- Hides the shoulder drive of a humanoid robot where the arm's cover has a slot. It is seen, but carries nothing.
- Datum: the shoulder's roll axis, at the middle of the joint.
- The bracket that holds the drive is round about this axis, radius 28.8. From it a stem, 42 wide, leads to the torso.
- The arm's fork plates turn past both ends; their inner faces are 26 from the middle. Each is a disc of radius 29 with a neck, 30 wide, that runs out to the crossbar.
- The fork's crossbar sweeps round at radius 34.
- The cover goes on along the axis before the fork plates.
- Indoors; 200 a year.

The fork plates can keep this cover in place, so it has no screw. Their discs are just smaller than its bore, but their necks reach across its rim. It is an open barrel, slid on along the axis, and ends 0.4 short of each plate.

The outside is Ø65, which clears the sweeping crossbar by 1.5. The bore is Ø58.1, 0.25 off the bracket all round. That leaves a wall of about 3.5, stiff enough for a ring that is not closed.

On the torso's side it is cut open for the stem, with 0.25 of play to each flank. These two edges lie against the stem, so the barrel cannot turn with the arm. The opening is 42.5 wide and the bracket 57.6, so it cannot drop off sideways either.

I sinter it from PA12 and paint it, as for a visible cover in small numbers.

CAD program (CadQuery, mm):

```python
"""Shoulder barrel. Slides over the shoulder link's strap and floor, with its ends against the stem, and shows in the shoulder cover's slot."""

import cadquery as cq

length = 48
floor = 3.5
floor_r = 28.8
bar_top = 34
band = 21
half = (length + floor + 0.5) / 2  # of the room in a fork

FAR = 200

stem = band + 0.25

# A disc about the origin and an outline that runs out of it, blended where they meet.
with_disc = (
    cq.Workplane("XY")
    .circle(floor_r + 0.25)
    .extrude(FAR, both=True)
    .union(cq.Workplane("XY").box(FAR, 2 * stem, 2 * FAR, centered=(False, True, True)))
    .edges("|Z")
    .edges("<X")
    .fillet(5.5)
)

block = cq.Workplane("XY", origin=(22.5, 0, 0)).box(FAR, 2 * FAR, 2 * FAR, centered=(False, True, True))

result = (
    cq.Workplane("XY")
    .circle((2 * bar_top - 3) / 2)
    .extrude(half - 0.4, both=True)
    .cut(with_disc)
    .cut(block)
)
```
